A film reel turns on a spindle that is clamped through an upright plate. Something has to fill the space between the back of that plate and the clamping knob. That is your part.

From the plate's back face: the spindle's 8 mm shank comes out square to it. Its M8 thread starts at 18 mm and ends at 46 mm. The knob is 26 mm long, threaded all through, with a 16 mm round face, and is tightened by hand to about 600 N. On the other side of the plate hangs 1 kg of reel and film, 50 mm out.

The plate is 8 mm aluminium. Its nearest side edge is 21 mm from the spindle's axis and its top edge 18 mm; your part should not overhang either. Indoor use, 100 a year.

The thread decides the thickness. Below 18 mm the knob would run onto the plain shank before it clamped anything. At 24 mm it clamps with 6 mm to spare and still has 46 - 24 = 22 mm of thread engaged.

The faces are 34 x 32 mm. That keeps 4 mm from the plate's side edge and 2 mm from its top. It spreads the knob's 600 N over about 1,000 mm², or 0.6 MPa, where the knob's own small face would press on the plate close round the hole. The reel's 0.5 N m is small beside 600 N acting even 6 mm from the axis.

A 9 mm hole clears the shank; the clamping force, not this hole, holds the spindle in place.

It is milled from 6061 with 3 mm corner radii and anodised black. Flat parallel end faces are all that matters for the clamping.

The model, in OpenSCAD:

```openscad
// Spindle block, on the spindle's axis.
//
// z = 0 is the plate's front face and z points toward the reel, so the plate's back face is at z = -8 and the knob's at z = -32; y points up.

$fn = 96;

eps = 0.01;
CLEARANCE_8 = 9;
POST_T = 8;
SPINDLE_BLOCK = [24, 34, 32];

thick = SPINDLE_BLOCK[0];
wide = SPINDLE_BLOCK[1];
high = SPINDLE_BLOCK[2];

// A cylinder on the z axis, between two heights.
module disc(d, z) {
    translate([0, 0, min(z)])
        cylinder(d = d, h = abs(z[1] - z[0]));
}

// A rounded rectangle, extruded upward.
module pad(size, radius, depth) {
    linear_extrude(depth)
        offset(r = radius)
            offset(delta = -radius)
                square(size, center = true);
}

difference() {
    translate([0, 0, -POST_T - thick])
        pad([wide, high], 3, thick);
    disc(CLEARANCE_8, [-POST_T - thick - eps, -POST_T + eps]);
}
```
